- Two such posts carry an electrical box inside the foot of a wind turbine's tower, clear of the ground.
- Datum: ground level, midway between the posts.
- Below: a steel base plate whose upper face is at 8 mm. The posts stand at x = -100 and 100 mm.
- In front: the flat back of the box, 320 mm wide, from 490 to 890 mm high. It is fixed to the posts' front faces.
- Cables rise from the ground into the box's floor, in front of the posts.
- Load: a fitter of 130 kg with tools may throw his weight against the box's top edge. That is 1,275 N, level, shared by both posts.
- Rain and splashing; the assembly is white like the box.
- Make 24 a year.

The box needs a flat face to sit against and a post that resists bending in both directions. Square tube gives both.

- **Section 40 × 40 × 3 mm:** the fitter's push makes 1,275 N × 0.882 m / 2 = 562 Nm at each foot. Over 4,660 mm³ that is about 120 MPa, half the yield strength of S235, so a stronger steel would gain nothing.
- **Length 842 mm:** from the base plate the post ends at 850 mm, 40 mm below the box's top. It backs the box over 360 mm of height, which gives long welds.
- **Open top:** a bought plug for this common tube size keeps the rain out.

Both ends are sawn square and there are no holes, so each post takes one cut on each end. It is welded to base and box, and the whole stand is then powder coated at once.

The model, in FreeCAD:

```python
"""Box post. Origin in the middle of its foot, on the base plate 8 mm above the ground; z is up."""

import FreeCAD as App
import Part
from FreeCAD import Vector

BOX_H = 400
BOX_AT = (1440, 1330, 690)  # middle of the box's back, from the tower's axis at ground level; only the height counts here
BOX_POST = 40
BOX_BASE_T = 8
BOX_POST_TOP = BOX_AT[2] + BOX_H / 2 - 40
POST_WALL = 3


def rounded_bar(side, radius, length):
    """Square bar up from the origin, with its long edges rounded."""
    bar = Part.makeBox(side, side, length, Vector(-side / 2, -side / 2, 0))
    return bar.makeFillet(radius, [e for e in bar.Edges if e.BoundBox.ZLength > length / 2])


side = BOX_POST
wall = POST_WALL
length = BOX_POST_TOP - BOX_BASE_T

tube = rounded_bar(side, 2 * wall, length).cut(rounded_bar(side - 2 * wall, wall, length))

result = tube
Part.show(result)
```
